This is a folding drone arm's lower half; 200,000 a year, outdoors. Datum: pivot axis and top of the body's 21 mm lug, x toward the motor, which lifts with 3 N at x 60; its screws, on diagonals at radii 8 and 6, are driven from below. An 8 mm pin, thickened to 8.5 mm for a straight knurl whose crests stand 0.3 mm over the hole, is pressed in, its head seated at z 7.8. The upper half meets it at z 6.5, with 1.7 mm screws at x 12, y ±4.6 (joint z 5.5) and x 60, y ±10.6 (joint z 4). A sprung ring, radii 5.5 to 6.9, top at z 1.6, has 0.7 mm deep 45° notches to engage; its key reaches out to radius 9.05 and sweeps up to 97° either side of the motor. Blocks in the lug's 18.5 mm bore, from radius 7.1 outward, stop a 60° wide peg opposite the motor. A circuit board, 29.6 × 12.4, lies at x 30.2, z 5.4; a lamp needs a 28.2 × 9.2 oval window at x 29.5.

The thrust puts 3 × 0.06 = 0.18 N m into the pin, so the shape starts there. A boss up to 11.6 mm across grips the pin over about 7 mm, which makes a couple of at least 25 N. Two ribs, 2.1 mm wide and as tall as the boss, carry it into the floor.

At 200,000 a year it is moulded in ABS, with 1.4 mm walls and every feature along one pull. The knuckle's rim runs 0.1 mm above the lug: free when folding, but bearing on it under thrust.

Inside the rim, a recess takes the ring, with two opposite teeth 0.7 mm high. The stop peg reaches 4 mm down into the lug, and ribs above its ends back it up.

Four ribs carry the circuit board and two stops keep it from sliding toward the motor. Holes of 3.5 mm let a driver reach the motor's screws and let water out of the pod. Sunk wells hide the heads of the closing screws.

The model, in CadQuery:

```python
"""Arm bottom. The pivot is the z axis; z is measured from the ground, so the top of the lug, the brief's z 0, lies at z = 35."""

import math
import cadquery as cq

WALL = 1.4
THIN_WALL = 1.2
RIB = 1.1
DRAFT = 1
PLAY = 0.2
CLEAR_D = 2
BOSS_D = 4
WELL_D = 3.7
WELL_FLOOR = 1.3
PIVOT_D = 21
KNURL_D = 8.5
PIN_PRESS = 0.08
PIN_BOSS = 11.6
SLEEVE_D = 10.7
TRACK_R = (7.1, 9.05)
TOOTH_H = 0.7
TOOTH_TOP = 1
PEG_ARC = 60
PEG_FOOT_ARC = 110
PEG_Z = 31
ARM_L = 60
ARM_HALF = 8
KNUCKLE_Z = 35.1
ARM_Z = 35.8
ARM_SEAM = 41.5
POD_D = 27.4
POD_TAB = (76.5, 4.6, 36.4, 45)
FAIRING_X = 30
FAIRING_HALF = 4.5
FAIRING_FLARE = 19
LENS_X = 29.5
LENS_A = 14
LENS_B = 4.5
RECESS_Z = 36.8
KNUCKLE_FLOOR = 38.9
PIN_SEAT = 42.8
DRIVER_D = 3.5
ARM_SCREWS = [(12, 4.6, 40.5), (ARM_L, 10.6, 39)]  # x, y on both sides, height of the joint
ESC_X, ESC_SIZE, ESC_Z, ESC_RIBS = 30.2, (29.6, 12.4, 1), 40.4, (17.5, 39.5)
MOTOR_HOLES = (16, 12)


def slope(degrees):
    return math.tan(math.radians(degrees))


def polar(r, degrees):
    return r * math.cos(math.radians(degrees)), r * math.sin(math.radians(degrees))


def post(spots, d, z0, z1, taper=DRAFT):
    """A round boss or hole at each spot, d across at z0, narrowing toward z1."""
    high = abs(z1 - z0)
    foot, way = cq.Vector(0, 0, z0), cq.Vector(0, 0, z1 - z0)
    if taper:
        solid = cq.Solid.makeCone(d / 2, d / 2 - high * slope(taper), high, foot, way)
    else:
        solid = cq.Solid.makeCylinder(d / 2, high, foot, way)
    return cq.Workplane("XY").pushPoints(spots).eachpoint(lambda spot: solid.moved(spot))


def rectangles(spots, wide, long, z0, z1, taper=DRAFT):
    """A block at each spot, wide by long at z0; it narrows toward z1, or widens if the taper is negative."""
    if taper < 0:
        grow = 2 * abs(z1 - z0) * slope(-taper)
        return rectangles(spots, wide + grow, long + grow, z1, z0, -taper)
    return cq.Workplane("XY", origin=(0, 0, z0)).pushPoints(spots).rect(wide, long).extrude(z1 - z0, taper=taper)


def sector(radii, a, b, z0, z1, taper=0):
    """Part of a ring between two radii and two angles."""
    inner, outer = radii
    middle = (a + b) / 2
    return (
        cq.Workplane("XY", origin=(0, 0, z0))
        .moveTo(*polar(inner, a))
        .threePointArc(polar(inner, middle), polar(inner, b))
        .lineTo(*polar(outer, b))
        .threePointArc(polar(outer, middle), polar(outer, a))
        .close()
        .extrude(z1 - z0, taper=taper)
    )


def teardrop(inset, z0, z1):
    """The pod and its fairing, narrowing from z0 to z1."""
    r = POD_D / 2 - inset
    plans = []
    for z, narrow in ((z0, 0), (z1, abs(z1 - z0) * slope(DRAFT))):
        back, half = polar(r - narrow, 90 - FAIRING_FLARE)
        dx, dy = polar(narrow, 90 - FAIRING_FLARE)
        tail_x, tail_half = FAIRING_X + inset + dx, FAIRING_HALF - inset - dy
        plans.append(
            cq.Workplane("XY", origin=(0, 0, z))
            .moveTo(ARM_L - back, -half)
            .threePointArc((ARM_L + r - narrow, 0), (ARM_L - back, half))
            .lineTo(tail_x, tail_half)
            .lineTo(tail_x, -tail_half)
            .close()
            .val()
        )
    return cq.Workplane(obj=cq.Solid.makeLoft(plans, True))


def beam(half, z0, z1):
    return rectangles([(ARM_L / 2 - 4, 0)], ARM_L - 8, 2 * half, z0, z1)


def pod_tab():
    plan = cq.Sketch().rect(4, POD_TAB[1]).vertices().fillet(0.8)
    return (
        cq.Workplane("XY", origin=(POD_TAB[0] - 2, 0, ARM_SEAM))
        .placeSketch(plan)
        .extrude(POD_TAB[2] - ARM_SEAM, taper=DRAFT)
    )


def tab_hollow():
    return rectangles([(POD_TAB[0] - WALL - 2, 0)], 4, POD_TAB[1] - 2 * THIN_WALL, ARM_SEAM + 0.5, POD_TAB[2] + WALL)


def pair(x, y):
    return [(x, y), (x, -y)]


def tooth(angle, radii, z):
    """A radial detent tooth that points down from z with 45 degree flanks."""
    tip, foot = TOOTH_TOP / 2, TOOTH_TOP / 2 + TOOTH_H + 0.05
    return (
        cq.Workplane("YZ", origin=(radii[0], 0, 0))
        .polyline([(-foot, z + 0.05), (foot, z + 0.05), (tip, z - TOOTH_H), (-tip, z - TOOTH_H)])
        .close()
        .extrude(radii[1] - radii[0])
        .rotate((0, 0, 0), (0, 0, 1), angle)
    )


MOTOR_SCREWS = [polar(MOTOR_HOLES[k % 2] / 2, 45 + 90 * k) for k in range(4)]

floor = ARM_Z + WALL
pod = teardrop(0, ARM_SEAM, ARM_Z)
room = (
    beam(ARM_HALF - WALL, ARM_SEAM + 0.5, floor)
    .union(teardrop(WALL, ARM_SEAM + 0.5, floor))
    .union(tab_hollow())
    .cut(post([(0, 0)], PIVOT_D - 0.4, floor - 1, KNUCKLE_FLOOR, 0))
    .union(post([(0, 0)], PIVOT_D - 2 * WALL, ARM_SEAM + 0.5, KNUCKLE_FLOOR))
)
for angle in (180 - PEG_ARC / 2, 180 + PEG_ARC / 2):  # ribs over the stop peg's ends
    rib = rectangles([(PIN_BOSS * 0.7, 0)], 6, WALL, ARM_SEAM - 0.2, ARM_Z, -0.6)
    room = room.cut(rib.rotate((0, 0, 0), (0, 0, 1), angle))
for x, y, z in ARM_SCREWS:
    room = room.cut(post(pair(x, y), WELL_D + 2 * THIN_WALL, z + 0.8, ARM_Z, -DRAFT))
# the speed controller rests on four ribs and against two stops
room = room.cut(
    rectangles([spot for x in ESC_RIBS for spot in pair(x, ARM_HALF - 0.5)], RIB, 3.8, ESC_Z, ARM_Z, -0.6)
).cut(
    rectangles(pair(ESC_X + ESC_SIZE[0] / 2 + PLAY + RIB / 2, ARM_HALF), RIB, 5, ARM_SEAM, ARM_Z, -0.6)
)

arm = (
    beam(ARM_HALF, ARM_SEAM, ARM_Z)
    .union(post([(0, 0)], PIVOT_D, ARM_SEAM, KNUCKLE_Z))
    .union(pod)
    .union(pod_tab())
    .cut(room)
)
# the pin's boss, and two tall ribs that carry the arm's moment into it
arm = arm.union(post([(0, 0)], PIN_BOSS, KNUCKLE_FLOOR, PIN_SEAT))
arm = arm.union(rectangles(pair(9.5, 1.85), 9.4, 2.1, PIN_SEAT, floor - 0.2, -0.6))
# under the knuckle: a recess for the detent ring, two teeth and the stop peg; the rim runs 0.1 over the lug, and bears on it under thrust
arm = arm.cut(post([(0, 0)], 2 * TRACK_R[1] + 0.3, KNUCKLE_Z, RECESS_Z, 0))
for angle in (0, 180):
    arm = arm.union(tooth(angle, (SLEEVE_D / 2 - 0.3, TRACK_R[0] + 0.2), RECESS_Z))
arm = (
    arm.union(
        sector(
            (TRACK_R[0], PIVOT_D / 2 - 0.6), 180 - PEG_FOOT_ARC / 2, 180 + PEG_FOOT_ARC / 2, RECESS_Z, KNUCKLE_Z
        )
    )
    .union(sector(TRACK_R, 180 - PEG_ARC / 2, 180 + PEG_ARC / 2, KNUCKLE_Z, PEG_Z, 0.6))
    .union(post([(0, 0)], SLEEVE_D + 0.1, KNUCKLE_FLOOR, KNUCKLE_Z))
)
for end in (KNUCKLE_Z, PIN_SEAT):
    arm = arm.cut(post([(0, 0)], KNURL_D - PIN_PRESS, (KNUCKLE_Z + PIN_SEAT) / 2, end, -0.55))
arm = arm.cut(post([(0, 0)], KNURL_D + 0.6, PIN_SEAT, PIN_SEAT - 0.4, 45))
# a driver reaches the motor's screws, and air and rain leave the pod
arm = arm.cut(post([(ARM_L + x, y) for x, y in MOTOR_SCREWS], DRIVER_D, floor + 0.1, ARM_Z, 0))
arm = arm.cut(cq.Workplane("XY", origin=(LENS_X, 0, ARM_Z)).ellipse(LENS_A + 0.1, LENS_B + 0.1).extrude(WALL))
for x, y, z in ARM_SCREWS:
    arm = arm.cut(post(pair(x, y), BOSS_D + 0.1, z, PIN_SEAT + 0.5, -DRAFT))
    # clearance holes with sunk heads, entered from below
    arm = arm.cut(post(pair(x, y), CLEAR_D, z - WELL_FLOOR, z + 0.1, 0))
    arm = arm.cut(post(pair(x, y), WELL_D, z - WELL_FLOOR, KNUCKLE_Z - 1, -DRAFT))

result = arm
```
